- Barrel of an 80 mm oil cylinder that offsets the weight of a robot's arm.
- Distances start at the end that takes the cylinder head.
- Head: M84 × 1.5 thread from 5 to 19, shoulder against the end face, O-ring at 30 to 36 in the 80 mm bore.
- Gland at the other end: M84 × 1.5 thread from 240 to 255, shoulder at 260.
- The piston's seal and guide bands slide between 67 and 226, several times a minute, around the clock.
- Oil stands between head and piston only, at up to 380 bar. It pushes these two apart against outside pins, so it does not pull on the barrel.
- Largest radius allowed: 49 mm.
- 300 a year.

Hoop stress sets the wall. With 80 mm inside and 92 outside, 380 bar gives 38 × (46² + 40²)/(46² − 40²) = 274 MPa at the bore. Cold-drawn, quenched and tempered 42CrMo4 tube takes that with room to spare, and a radius of 46 mm stays inside the limit.

The tube is 260 mm long and turned at both ends, each with 20 mm of M84 × 1.5 thread and a 5 mm relief behind it. At the reliefs only 3.7 mm of wall remain. That is safe because both lie outside the seals, and the threads carry no oil load.

From each relief a 3 mm taper leads from 82 down to 80 mm. Piston seal and O-ring pass the threads freely and are squeezed gently. The full bore runs from 28 to 232 and covers the whole stroke of seal and bands. It is honed, since the seal rubs there day and night.

CAD program (build123d, mm):

```python
"""Cylinder barrel; the end that takes the cylinder head lies at z = 170, and the gland's at z = 430."""

import math
from build123d import *

def outline(corners, inset=0.0):
    """A closed wire through corners (x, y, radius), anticlockwise, set in by inset."""
    points, arcs = [Vector(c[0], c[1]) for c in corners], []
    for k, corner in enumerate(corners):
        a, b = (points[k] - points[k - 1]).normalized(), (points[(k + 1) % len(points)] - points[k]).normalized()
        turn = math.atan2(a.cross(b).Z, a.dot(b))
        inward = Vector(-a.Y - b.Y, a.X + b.X).normalized()
        tip = points[k] + inward * (inset / math.cos(turn / 2))
        radius = max(corner[2] - inset * math.copysign(1, turn), 0.5) if len(corner) > 2 else 0
        reach = radius * math.tan(abs(turn) / 2)
        arcs.append((tip - a * reach, tip + inward * math.copysign(radius / math.cos(turn / 2) - radius, turn), tip + b * reach))
    edges = []
    for k, arc in enumerate(arcs):
        if len(corners[k]) > 2:
            edges.append(Edge.make_three_point_arc(*arc))
        edges.append(Edge.make_line(arc[2], arcs[(k + 1) % len(arcs)][0]))
    return Wire(edges)


def turned(profile, at=Plane.XY, mode=Mode.ADD):
    """A revolve of corners (radius, z, fillet) about the plane's normal."""
    revolve(at * (Plane.XZ * Face(outline(profile))), Axis(at.origin, at.z_dir), mode=mode)


def machine(features):
    add([solid for feature in features for solid in feature.solids()], mode=Mode.SUBTRACT)


BARREL_R = 46
BORE_R = 40
BARREL = [(42, 170), (45.5, 170), (BARREL_R, 170.5), (BARREL_R, 429.5), (45.5, 430), (42, 430), (42, 410), (42.3, 410), (42.3, 405), (BORE_R + 1, 405), (BORE_R, 402), (BORE_R, 198), (BORE_R + 1, 195),
          (42.3, 195), (42.3, 190), (42, 190)]
section = BARREL
cuts = ()

with BuildPart() as piece:
    turned(section)
    if cuts:
        machine(cuts)

result = piece.part
```
